Trim ring for the lens of a clip-on camera, 300,000 a year. It dresses the lens barrel and keeps the glass off the table when the camera is put down on its face.

Take the lens axis and the case's flat front as datum. The barrel is 7.0 mm across and ends 6.7 mm in front of the case. The ring stands on the case's front, round the barrel. In front of it comes a nosepiece with a 12.5 mm hole; its wall runs from 3.5 to 4.5 mm in front of the case. The nosepiece must hold the ring in without glue or any fastener of its own, and the ring must not press on the barrel. Behind the nosepiece's wall there is room for 14 mm across at the case, narrowing to 13 mm at the wall. Loads are only a finger's push and the weight of the 8 g camera.

A stepped ring that the nosepiece traps needs no fastener. I mould it in ABS, parted at its back, so the whole outside tapers toward the front and draws freely.

The flange behind the nosepiece is 13 mm across and 3.45 mm long. It can't pass the 12.5 mm hole, and it has 0.05 mm of play to the wall at 3.5 mm. The body in front starts at 12.4 mm and narrows to 12.25 mm, so it goes through the hole without force.

The ring is 7.3 mm long and so stands 0.6 mm beyond the barrel, which keeps the glass off a flat table. Its front wall has a 7.6 mm hole, which leaves 0.3 mm a side round the barrel. The ring can shift 0.06 mm sideways in the nosepiece's hole, so with a 7.1 mm hole, only 0.05 mm a side, a finger's push could press it on the barrel. At 7.6 mm, 0.24 mm is left for a nosepiece or barrel that sits off the axis. Behind that wall the ring is hollow, about 10 mm across, so the front and the body stay near 1 mm thick and don't sink. The front edge is rounded by 0.7 mm.

CAD program (OpenSCAD, mm):

```openscad
// Lens ring.

$fn = 180;

SMALL_WALL = 1.0;
CAMERA_ROWS = [[-21.5, 12.6, 9.4, 9.6], [-6, 13, 8.6, 11.4], [9.5, 12.7, 7.2, 11.8], [25, 11.3, 5.2, 10.4]];
NOSE_L = 4.5;
RING_D = 12.4;
RING_FRONT = -28.8;
RING_FLANGE = NOSE_L - SMALL_WALL - 0.05;
BARREL_D = 7.0;
RING_DRAFT = 1; // degrees
RING_FILLET = 0.7;

// Radius of a drafted wall: d across at the height tip, widening towards z = 0.
function drafted(d, tip, z) = d / 2 + (tip - z) * tan(RING_DRAFT);

// Stands on the front of the case, at z = 0, and points to +z; the nosepiece traps its flange
// with 0.05 of play, and its front hole clears the barrel by 0.3 a side.
module lens_ring() {
    length = CAMERA_ROWS[0][0] - RING_FRONT;
    flange = RING_FLANGE;
    front_d = RING_D - 0.15;
    flange_d = RING_D + 0.55;
    bore_d = RING_D - 0.2 - 2 * SMALL_WALL;
    hole_r = (BARREL_D + 0.6) / 2;
    ceiling = length - SMALL_WALL;

    // centre of the front fillet, tangent to the front face and the drafted wall
    fillet_x = front_d / 2 - RING_FILLET * (1 - sin(RING_DRAFT)) / cos(RING_DRAFT);
    fillet_z = length - RING_FILLET;
    steps = 24;

    rotate_extrude()
        polygon(concat(
            [
                [hole_r, ceiling],
                [drafted(bore_d, ceiling, ceiling), ceiling],
                [drafted(bore_d, ceiling, 0), 0],
                [drafted(flange_d, flange, 0), 0],
                [drafted(flange_d, flange, flange), flange],
                [drafted(front_d, length, flange), flange]
            ],
            [
                for (i = [0:steps])
                    let (a = RING_DRAFT + (90 - RING_DRAFT) * i / steps)
                        [fillet_x + RING_FILLET * cos(a), fillet_z + RING_FILLET * sin(a)]
            ],
            [[hole_r, length]]
        ));
}

lens_ring();
```
